- Sits between piston rod and piston in a 12 mm air cylinder, carries the switch magnet and meets the end bumper. Two per product, only one with a magnet; 6,000 a year.
- Rod: 5.97 mm, with a shoulder down to a 3.97 spigot; the shoulder's outer edge has a 0.3 chamfer, so its flat is 5.37 across. The piston's flat front face lies 5.2 behind that shoulder and is clamped up by riveting.
- Ring magnet: 11.5 outside, 8 inside, 4 long, brittle. It must not be squeezed by the riveting or struck by the bumper.
- Bumper: urethane ring, 6.6 to 9.4 across, in front.
- Passes on 79 N from piston to rod.
- Must not short the magnet's field or score the anodised bore.

Brass C360 suits both warnings: it is non-magnetic and kind to an anodised bore. It also turns quickly, and hub, flange and bore come from one chucking.

The shape is a flange with a hub. The 3 mm flange, 11.7 mm across, stands between bumper and magnet and takes the blow. The 7.8 mm hub is 4.2 mm long, against 4 for the magnet, so the riveting load goes through the brass and the magnet keeps 0.2 mm of play.

A socket 6.05 mm across and 2 mm deep takes the end of the rod. It centres the holder and lets the shoulder bear inside the flange. The shoulder's ring is about 10 mm², so 79 N makes 8 MPa.

The holder without a magnet is the same piece; it keeps both rods and both strokes alike.

The part in CadQuery (millimetres):

```python
"""Magnet holder. Its front face lies on z = 0."""

import cadquery as cq

LEAD_IN = 0.3  # chamfer at the mouths of holes and on turned ends
COVER_BORE = 6.05
HOLDER_D, HOLDER_FLANGE, HOLDER_HUB_D, HOLDER_L, HOLDER_SOCKET = 11.7, 3, 7.8, 7.2, 2
SPIGOT_HOLE = 4

holder = (
    cq.Workplane("XY")
    .circle(HOLDER_D / 2)
    .extrude(HOLDER_FLANGE)
    .faces(">Z")
    .workplane()
    .circle(HOLDER_HUB_D / 2)
    .extrude(HOLDER_L - HOLDER_FLANGE)
    .faces("<Z")
    .workplane()
    .hole(COVER_BORE, HOLDER_SOCKET)
    .faces("<Z or >Z")
    .edges()
    .chamfer(LEAD_IN)
    .faces("<Z")
    .workplane()
    .hole(SPIGOT_HOLE)
)

result = holder
```
